This cap covers the place where a motor's power lead enters the housing, and anchors the lead. Datum: the line between its two M2.5 screw holes in the flat housing, 16 mm either side of the middle. "Behind" is away from the shaft end.

- Four 2 mm cores go down into a window 17 x 4 mm, lying across the motor, 12.7 behind.
- Gasket: 22 wide, from 12.3 in front to 16.3 behind, 1 thick, to be squeezed to 0.8.
- Lead: 7.5 thick, leaving to the front, its axis 5.9 above the flat. A rubber bush with a flange of 14 x 10.2 x 1.5 seals it. In front of the flange its body is a D, flat below and round above, 10.6 wide at the lead's axis, 10.4 high and 4 long. A hexagon ferrule, 9 across flats, 9.5 over its rounded corners and 4 long, sits on its end and must hold against pull and twist.
- The lead is already soldered when the cap goes on from above.
- At most 19 high; ends no more than 17.5 behind.
- IP54; must not feed a flame. 30,000 a year, no slides.

Because the lead is soldered first, everything that holds it must open downward. That also lets one mould core form all the hollows without a slide. I use flame-retardant glass-filled nylon.

The cap is 29 x 37.6 mm and 13 high. A slot in the front wall takes the bush. Behind it a bulkhead, 1.4 mm thick at its foot, backs the bush's flange and stops the ferrule: its slot is 7.7 mm wide, so the 9 mm hexagon can't follow the lead. Two ribs, about 9.2 mm apart at the lead's axis, catch its 9.5 mm corners if it turns. The overlap is only about 0.65 mm a side against pull and 0.1 against twist, so both need a test.

The wings at both sides stand on the metal, and the middle is relieved by 0.8 mm. The screws therefore set the gasket's squeeze by themselves and can't crush it. Their heads sit low on the wings, 4 mm up, in pockets open to the sides. Hollows beside them thin the wings, but between each pocket and the room for the cores the plastic stays about 4.8 mm thick, against about 2 in the side and back walls and 3.8 at the foot of the front wall. The first mouldings must be checked there for sink, above all on the face that presses the gasket.

CAD program (build123d, mm):

```python
"""Power cap. The origin lies on the housing, 2 mm behind the line between the screws; x runs behind, z away from the housing."""

import math
from build123d import *

DRAFT = 1
SMALL_HOLE_D = 2.8
POWER_FERRULE = (9, 6.9)
ANCHOR_RIB_T = 1.2
CAP_BULKHEAD = (-8.8, -7.4)
CAP_RIB_AT = -5
CAP_L = 29
CAP_H = 13
CAP_TOP_L = 25.6
CAP_TOP_SHIFT = 1.1
CAP_SHOULDER_H = 4.5
CAP_W = 37.6
CAP_TOP_W = 20
CAP_WALL = 2
CAP_FRONT_WALL = 3.8
CAP_ROOM_W = 17
CAP_SCREW_X = -2
CAP_SCREW_Y = 16
CAP_SCREW_SEAT = 4
CAP_POCKET_D = 5.6
GASKET_GAP = 0.8
GASKET_W = 22
POWER_BUSH_R = 5.1
POWER_BUSH_AT = GASKET_GAP + POWER_BUSH_R
POWER_BUSH_GRIP = 0.2
POWER_LEAD_D = 7.5
UP = (Align.CENTER, Align.CENTER, Align.MIN)


def lean(height, angle=DRAFT):
    return height * math.tan(math.radians(angle))


CAP_SCREWS = [(CAP_SCREW_X, side * CAP_SCREW_Y) for side in (1, -1)]
CAP_ROOM = (CAP_FRONT_WALL - CAP_L / 2, CAP_L / 2 - CAP_WALL)


def bush_outline(plane, more=0):
    """The power bush's D: round above the lead, flat on the gasket."""
    r = POWER_BUSH_R + more
    foot = (r + lean(POWER_BUSH_R, 2 * DRAFT), -POWER_BUSH_R)
    with BuildSketch(plane) as outline:
        with BuildLine():
            Polyline((-r, 0), (-foot[0], foot[1]), foot, (r, 0))
            ThreePointArc((r, 0), (0, r), (-r, 0))
        make_face()
    return outline.sketch


def cap_hollows():
    """All that is taken out of the cap from below."""
    front, back = CAP_ROOM
    wing = (GASKET_W / 2 + 0.3, CAP_W / 2 - CAP_WALL)
    boss = CAP_POCKET_D / 2 + 1.6
    with BuildPart() as hollows:
        # room for the cores; a bulkhead backs the bush's flange and takes the ferrule's pull, and two ribs its twist
        with BuildSketch():
            with Locations(((front + back) / 2, 0)):
                RectangleRounded(back - front, CAP_ROOM_W, 1)
            with Locations((sum(CAP_BULKHEAD) / 2, 0)):
                Rectangle(CAP_BULKHEAD[1] - CAP_BULKHEAD[0], CAP_ROOM_W, mode=Mode.SUBTRACT)
            with Locations(*[(CAP_RIB_AT, side * CAP_ROOM_W / 2) for side in (1, -1)]):
                Rectangle(ANCHOR_RIB_T, CAP_ROOM_W - POWER_FERRULE[0] - 0.4, mode=Mode.SUBTRACT)
        extrude(amount=CAP_H - CAP_WALL + POWER_BUSH_GRIP, taper=DRAFT)
        extrude(bush_outline(Plane((CAP_BULKHEAD[0] - 0.5, 0, POWER_BUSH_AT), x_dir=(0, 1, 0), z_dir=(1, 0, 0)), POWER_LEAD_D / 2 + 0.1 - POWER_BUSH_R), amount=CAP_BULKHEAD[1] - CAP_BULKHEAD[0] + 1, dir=(1, 0, 0))
        extrude(bush_outline(Plane((front + 1, 0, POWER_BUSH_AT), x_dir=(0, 1, 0), z_dir=(1, 0, 0))), amount=CAP_FRONT_WALL + 3, dir=(-1, 0, 0))
        # the wings stand on the housing and set the gasket's squeeze
        Box(CAP_L + 4, 2 * wing[0], GASKET_GAP, align=UP)
        for side in (1, -1):
            for x0, x1 in ((CAP_WALL + 0.5 - CAP_L / 2, CAP_SCREW_X - boss), (CAP_SCREW_X + boss, back)):
                for z, inset, outer in ((0, 0, wing[1]), (CAP_SHOULDER_H - 0.8, 0.1, wing[1] - 0.1), (CAP_H - 5, 0.4, wing[0] + 1.2)):
                    inner = wing[0] - 0.1 + inset
                    with BuildSketch(Plane.XY.offset(z)), Locations(((x0 + x1) / 2, side * (inner + outer) / 2)):
                        Rectangle(x1 - x0 - 2 * inset, outer - inner)
                loft(ruled=True)
    return hollows.part


shrink = 2 * lean(CAP_SHOULDER_H)
with BuildPart() as cap:
    with BuildSketch():
        RectangleRounded(CAP_L, CAP_W, 1.5)
    with BuildSketch(Plane.XY.offset(CAP_SHOULDER_H)):
        RectangleRounded(CAP_L - shrink, CAP_W - shrink, 1.5)
    with BuildSketch(Plane.XY.offset(CAP_H)), Locations((CAP_TOP_SHIFT, 0)):
        RectangleRounded(CAP_TOP_L, CAP_TOP_W, 1.5)
    loft(ruled=True)
    fillet(cap.edges().group_by(Axis.Z)[-1], 0.6)
    add(cap_hollows(), mode=Mode.SUBTRACT)
    with BuildSketch(Plane.XY.offset(CAP_SCREW_SEAT)), Locations(*[(x, y + math.copysign(3, y)) for x, y in CAP_SCREWS]):
        SlotCenterToCenter(6, CAP_POCKET_D, rotation=90)
    extrude(amount=CAP_H, taper=-DRAFT, mode=Mode.SUBTRACT)
    with Locations(*CAP_SCREWS):
        Hole(SMALL_HOLE_D / 2)

result = cap.part
```
